At the front of an automatic screwdriver, each screw arrives by tube and is driven down through the nose. Heights are above the tips of the jaws.

- Screws: M4, 8 to 12 mm long, 7 mm heads.
- Bit: 6 mm round, on the axis, turning at 650 rpm with an 80 mm stroke.
- Feed tube: 9.5 mm outside. It swings in from one side until it lies on the axis with its foot at 34.3 mm, and the bit pushes it out again.
- Two jaws: levers 4 mm wide on 2 mm pins, 5.9 mm either side of the axis at 26.5 mm.
- Screw ledge: fixed by one M3 screw at 23 mm, on the tube's side.
- Barrel: ends at 87 mm with a 25 mm bore, 4 mm deep. A nut with a 29.2 mm hole pushes up at 83 mm.
- The space above must breathe as a piston comes down.
- 200 a year.

Screws and a turning bit rub here all day, so the nose is 42CrMo4, turned, drilled and milled, then hardened where they run.

The screw's path sets the bores. A 7.5 mm channel keeps a 7 mm head upright. Above it a funnel opens to 10 mm, wider than the 9.8 mm window, so a screw dropping from the tube finds no ledge. The funnel's bore ends 1.3 mm below the tube's foot.

The window runs from 30 to 62 mm high and is cut 4.9 mm past the axis, because the tube's radius is 4.75 mm. Above it, 28.5 mm of 6.2 mm bore guides the bit. A flat trough, 6.6 mm from the axis, gives the tube room to swing and seats the ledge.

A 4.1 mm slot across the lower end takes the jaws. A 31.6 mm flange and a 24.95 mm spigot locate the nose in the barrel, and a 2.5 mm hole lets the air out.

The part in build123d (millimetres):

```python
"""Nose. z = 0 is its lower end, 9.5 mm above the tips of the jaws; the feed tube swings in from -x."""

from build123d import *

def length(rows):
    return round(sum(row[1] for row in rows), 3)


EDGE = 0.3  # lead-in on the ends of turned pieces
CHANNEL_D, FUNNEL_D, BIT_GUIDE_D, NOSE_Z = 7.5, 10, 6.2, 9.5
NOSE = [(16, 39.5), ((16, 22), 3), (22, 20), ((22, 29), 7.5), (29, 3.5), (31.6, 4), (24.95, 3.5)]
NOSE_BORE = [(CHANNEL_D, 17.3), ((CHANNEL_D, FUNNEL_D), 3.2), (FUNNEL_D, 3), (BIT_GUIDE_D, 57.5)]  # the funnel is wider than the window
NOSE_VENT_D, NOSE_VENT_X = 2.5, -8.7  # lets out the air under the piston
WINDOW_W, WINDOW_CORNER, WINDOW_FLOOR, WINDOW_Z, TROUGH_FLOOR, TROUGH_Z = 9.8, 2.2, 4.9, (30, 62), -6.6, (13, 77)
REST_Z = 23
JAW_SLOT_W = 4.1
JAW_SLOT_TOP = 29.7
JAW_PIVOT = (5.9, 26.5)
JAW_PIN = (2, 8)
BODY_D = 34
X = Vector(1, 0, 0)
Z = Vector(0, 0, 1)
UP = (Align.CENTER, Align.CENTER, Align.MIN)


def facing(place, way):
    """A place whose z points the given way."""
    return Location(Plane(Vector(place), z_dir=way))


def corners(rows, edge=0):
    """The (diameter, z) corners of a list of rows. Both ends are broken by edge, which is negative in a bore."""
    points, z = [], 0
    for size, long, *_ in rows:
        first, last = size if isinstance(size, tuple) else (size, size)
        points += [(first, round(z, 4)), (last, round(z + long, 4))]
        z += long
    (d0, z0), (d1, z1) = points[0], points[-1]
    if edge and d0 > 3 and d0 == points[1][0]:
        points[:1] = [(d0 - 2 * edge, z0), (d0, z0 + abs(edge))]
    if edge and d1 > 3 and d1 == points[-2][0]:
        points[-1:] = [(d1, z1 - abs(edge)), (d1 - 2 * edge, z1)]
    return list(dict.fromkeys(points))


def half_section(outside, bore=None, edge=EDGE):
    outline = corners(outside, edge) + corners(bore or [(0, length(outside))], -edge)[::-1]
    with BuildSketch(Plane.XZ) as sketch:
        Polygon(*[(d / 2, z) for d, z in outline], align=None)
    return sketch.sketch


def oblong(plane, u, v, corner=0):
    """A rectangle from u[0] to u[1] and v[0] to v[1] on a plane."""
    with BuildSketch(plane) as sketch:
        with Locations((sum(u) / 2, sum(v) / 2)):
            Rectangle(abs(u[1] - u[0]), abs(v[1] - v[0]))
        if corner:
            fillet(sketch.vertices(), corner)
    return sketch.sketch


def across(width):
    return -width / 2, width / 2


def drill(places, way, diameter, depth):
    with Locations(*[facing(place, way) for place in places]):
        Cylinder(diameter / 2, depth, align=UP, mode=Mode.SUBTRACT)


def nose_window(span, floor):
    return oblong(Plane.YZ.offset(floor), across(WINDOW_W), [z - NOSE_Z for z in span], WINDOW_CORNER)


with BuildPart() as nose:
    revolve(half_section(NOSE, NOSE_BORE))
    extrude(nose_window(WINDOW_Z, WINDOW_FLOOR), -BODY_D, mode=Mode.SUBTRACT)
    extrude(nose_window(TROUGH_Z, TROUGH_FLOOR), -BODY_D, mode=Mode.SUBTRACT)
    extrude(oblong(Plane.XY, across(JAW_SLOT_W), across(BODY_D)), JAW_SLOT_TOP - NOSE_Z, mode=Mode.SUBTRACT)
    drill([(-BODY_D / 2, y, JAW_PIVOT[1] - NOSE_Z) for y in across(2 * JAW_PIVOT[0])], X, JAW_PIN[0], BODY_D)
    drill([(0, 0, REST_Z - NOSE_Z)], -X, 3, BODY_D)
    drill([(NOSE_VENT_X, 0, TROUGH_Z[1] - NOSE_Z)], Z, NOSE_VENT_D, length(NOSE))

result = nose.part
```
